Two oil lines run down inside a rotating steel column, Ø115 outside (Ø114 at the upper ports) and Ø80 inside. Each line must turn from its pipe to a hose port in the column's wall, at the top and at the bottom.

Measured from the column's axis, the 12 × 1.5 mm pipe runs parallel to it at 26 mm. The wall has a radial Ø32 hole that opens at 90° to Ø46 at the surface. The second line lies opposite, so stay at least 10 mm from the axis. Nothing may stand out of the column, because it is pushed through a close bearing.

The hose fitting has an M18 × 1.5 stud, 12 mm long, and a sealing ring of Ø23. Working pressure is 160 bar. The joint must be oil-tight for life, since nobody can reach inside. Quantity: 160 a year.

A short boss of S355 round bar, welded into the wall, gives the hose enough thread; the 17.5 mm wall alone would have to hold both the port and the turn.

It is 31.75 mm in diameter and 40.5 mm long. It reaches from 14 mm off the column's axis to 54.5 mm, so its outer end lies 2.5 to 3 mm under the surface and the weld fills the bevel above it. The pipe enters from the side in a Ø12.25 socket, and a Ø9 way joins it to the port. The loose socket seals nothing by itself, so the pipe is TIG-welded all round into its two bosses outside the column. The finished line then goes in from the column's top, and its bosses are pushed outward into their holes. It is pressure tested once the ports are tapped.

Welding would distort a finished thread. The socket is therefore drilled first, and the port is cut once the boss is in: a Ø25 spot face for the seal, then M18 × 1.5, 14 mm deep for a stud of 12.

The part in FreeCAD (millimetres):

```python
"""Column elbow. A weld-in boss about its pipe. The port faces +x, the pipe leaves downward."""

import math
import FreeCAD as App
import Part
from FreeCAD import Vector

X, Y, Z = Vector(1, 0, 0), Vector(0, 1, 0), Vector(0, 0, 1)
port_d, port_pitch, port_core = 18, 1.5, 16.5  # ISO 9974-1, for 12L fittings
drill_point, tap_runout = 118, 3  # degrees; pitches drilled beyond a thread
elbow_d, elbow_back, elbow_axis, elbow_end, elbow_leg, elbow_play = 32, 14, 26, 54.5, 6, 0.25
spot_d = 25
spot_depth = 1
elbow_face = elbow_end - spot_depth
pipe_d = 12
oil_way = 9
port_depth = 14


def point_of(d):
    return d / 2 / math.tan(math.radians(drill_point / 2))


def blind_hole(d, depth):
    """What a drill takes away, from z = 0 down."""
    point = point_of(d)
    bore = Part.makeCylinder(d / 2, depth, Vector(0, 0, -depth))
    tip = Part.makeCone(0, d / 2, point, Vector(0, 0, -depth - point))
    return bore.fuse(tip).removeSplitter()


def tapped_hole(d, pitch, core, depth):
    drilled = blind_hole(core, depth + tap_runout * pitch)
    thread = Part.makeCylinder(d / 2, depth, Vector(0, 0, -depth))
    return drilled.fuse(thread).removeSplitter()


def at(x, y, z, up=Z):
    """A place whose own z points along up."""
    along = Y if abs(up.x) > 0.9 else X
    return App.Placement(Vector(x, y, z), App.Rotation(along, up.cross(along), up, "ZXY"))


def put(shape, place):
    return shape.transformed(place.toMatrix())


back = at(elbow_back - elbow_axis, 0, 0, X)
part = put(Part.makeCylinder((elbow_d - elbow_play) / 2, elbow_end - elbow_back), back)

leg = at(0, 0, -elbow_leg, Vector(0, 0, -1))
part = part.cut(put(Part.makeCylinder((pipe_d + elbow_play) / 2, elbow_d), leg))
part = part.cut(put(blind_hole(oil_way, elbow_leg), leg))

face = at(elbow_face - elbow_axis, 0, 0, X)
part = part.cut(put(Part.makeCylinder(spot_d / 2, spot_depth), face))
part = part.cut(put(tapped_hole(port_d, port_pitch, port_core, port_depth), face))
part = part.cut(put(blind_hole(oil_way, elbow_face - elbow_axis), face))

result = part.removeSplitter()
Part.show(result)
```
